Please design the piece that holds the two drive motors of a small desk robot at right angles to each other, shafts pointing down and outward at 45 degrees.

Take as datum the ridge where its two outer faces meet. Each motor lies on one face with its axis square to the ridge. It is stuck on by a pad 11 mm wide along the ridge, which reaches from 4.4 to 23.4 mm down the face. A strap 3 mm wide, drawn to 20 N, goes round motor and bracket 19.2 mm down. A motor weighs 19 g and its shaft takes 0.35 N from the floor.

Nothing may reach more than 30 mm down from the ridge. In front, a battery stands 12.6 mm from the bracket's mid-length at the ridge and 11 mm at the foot, and 1.3 mm leads pass through that gap near the ridge. Between 13.5 and 16.5 mm to either side of the ridge, two straps lie on the battery's back, 2.2 mm thick together; the bracket's mid-length is 11.3 mm from the battery there. Straps and leads touch the edges. Quantity: 6,000 a year.

Two faces at 90 degrees are what stock aluminium angle already offers, so I saw it square to length and form nothing. A mould or a bending tool would add cost and no function.

The pads end 23.4 mm from the ridge, so 25 mm legs carry them fully and stay within the 30 mm limit. I make it 18 mm long: 3.5 mm more than the pad on each side. Near the ridge about 3 mm then stays free in front, enough for a 1.3 mm lead. At the two straps the gap is 11.3 - 9 = 2.3 mm, only 0.1 mm more than they fill, so a longer piece would push the motors back.

The strap is the real load. It pulls on each edge of the leg with 20 N, 9 mm from mid-length, and the pad pushes back evenly over its 11 mm. The moment is highest at mid-length: 20 x 9 - 20 x 2.75 = 125 N mm. If only the 3 mm under the strap resisted, a 2 mm leg would see 125 / 2 = 63 MPa, against a yield of about 170 MPa in 6063-T6.

After sawing, the pieces are tumbled, so that no burr cuts a strap or a lead. There are no holes, since pads and straps need none.

CAD program (CadQuery, mm):

```python
"""Motor bracket. A plain right angle; its ridge lies along y, its legs along x and z."""

import cadquery as cq

BRACKET_LEG, BRACKET_T, BRACKET_L = 25, 2, 18  # stock angle 25 x 25 x 2, sawn square

bracket = (
    cq.Workplane("XZ")
    .polyline(
        [
            (0, 0),
            (BRACKET_LEG, 0),
            (BRACKET_LEG, BRACKET_T),
            (BRACKET_T, BRACKET_T),
            (BRACKET_T, BRACKET_LEG),
            (0, BRACKET_LEG),
        ]
    )
    .close()
    .extrude(BRACKET_L / 2, both=True)
)

result = bracket
```
